In a printing machine, one bar lowers and lifts four ink-scraping blades together. From the axis of its central push rod and its top face: the 12 mm push rod and two 12 mm guide rods at ±40 stand in it from above, each with an M6 thread in its foot; a return spring pulls each guide rod up, with 58 N when the blades are down; at ±65 and ±195 a blade hanger 70 wide slides up and down on its rear face, 21 behind the axis, guided by two M6 shoulder screws 9 and 34 below the top; and over each hanger an M4 thumb screw, 1 ahead of the axis, holds a spring that pulls the bar up with 22 N. The blades' parts below leave 47 mm of height under the top face. The drive can push with 320 N, ink splashes are usual, and 200 bars are needed a year.

The loads are small: with the blades down, the hangers' springs and the guide rods' return springs bend the bar at the push rod, with 22 x (65 + 195) + 58 x 40 = 8.0 N m from each side, and move its ends by less than a hundredth of a millimetre. The threads and seats decide the size.

Two shoulder screws 25 apart, with metal above and below them, lead to a height of 43. The rods need a wall in front, and the hangers' face is fixed 21 behind, which makes the bar 30 thick. It is 490 long, so each outer hanger has full support.

I mill it from 6061 flat bar and anodise it. The rods stand in seats 6 deep, which locate them, and M6 screws from below pull them tight, with their heads sunk 8 deep. The spring screws are tapped straight into the top. As they lie only 1 mm from the rods' plane, the springs hardly tip the bar.

CAD program (CadQuery, mm):

```python
"""Blade bar. x runs to the back, y to the left and z up; the push rod's axis is at x = -10, and the top face at z = 133."""

import math
import cadquery as cq

PITCH = {4: 0.7, 6: 1}  # ISO 261, coarse
CORE = {4: 3.3, 6: 5}  # tap drills
CLEAR = {6: 6.6}  # ISO 273, medium
COUNTERBORE = {6: 11.2}
LEAD_IN = 0.5


def tapped(points, d, depth):
    """A thread at its major diameter; a blind one with the rest of its core hole."""
    below = depth + 2.5 * PITCH[d]
    thread = (
        cq.Workplane("XZ")
        .polyline([
            (0, 0),
            (d / 2, 0),
            (d / 2, -depth),
            (CORE[d] / 2, -depth),
            (CORE[d] / 2, -below),
            (0, -below - 0.3 * CORE[d]),
        ])
        .close()
        .revolve(360, (0, 0, 0), (0, 1, 0))
        .val()
    )
    return points.eachpoint(lambda place: thread.moved(place), useLocalCoordinates=True)


STATION_PITCH = 130
STATIONS = [(i - 1.5) * STATION_PITCH for i in range(4)]
BLADE_ROD_D = 12
BLADE_ROD_Y = 40
ROD_SEAT = 6  # how deep the rods stand in the bar
BAR_RODS = -10
BAR_HALF, BAR_FRONT, BAR_BACK, BAR_Z = 245, -19, 11, (90, 133)
BLADE_TIP_X = -11
ROD_POINTS = [(0, y) for y in (-BLADE_ROD_Y, 0, BLADE_ROD_Y)]
HANGER_SCREW = (6, 27, 16)  # diameter, length and grip
PRESSURE_SCREW = (4, 30, 20)  # sets its blade's force, 5 N a turn


def thread_depth(d, length, grip):
    return math.ceil(length - grip + 2 * PITCH[d])


bar = cq.Workplane("XY", origin=(BAR_FRONT, -BAR_HALF, BAR_Z[0])).box(
    BAR_BACK - BAR_FRONT, 2 * BAR_HALF, BAR_Z[1] - BAR_Z[0], centered=False
)

# Bar screws, their heads sunk in the underside
bar = (
    bar.faces("<Z")
    .workplane(origin=(BAR_RODS, 0, BAR_Z[0]))
    .pushPoints(ROD_POINTS)
    .cboreHole(CLEAR[6], COUNTERBORE[6], 8)
)

# Rod seats, with lead-ins and flat floors
bar = (
    bar.faces(">Z")
    .workplane(origin=(BAR_RODS, 0, BAR_Z[1]))
    .pushPoints(ROD_POINTS)
    .hole(BLADE_ROD_D + 0.03, ROD_SEAT)
    .faces(">Z")
    .edges("%CIRCLE")
    .chamfer(LEAD_IN)
)

# Threads for the hanger screws in the back, and for the thumb screws in the top
hanger_points = cq.Workplane("YZ", origin=(BAR_BACK, 0, 0)).pushPoints(
    [(y, z) for y in STATIONS for z in (BAR_Z[0] + 9, BAR_Z[1] - 9)]
)
pressure_points = cq.Workplane("XY", origin=(BLADE_TIP_X, 0, BAR_Z[1])).pushPoints([(0, y) for y in STATIONS])
bar = bar.cut(tapped(hanger_points, HANGER_SCREW[0], thread_depth(*HANGER_SCREW)))
bar = bar.cut(tapped(pressure_points, PRESSURE_SCREW[0], thread_depth(*PRESSURE_SCREW)))

result = bar
```
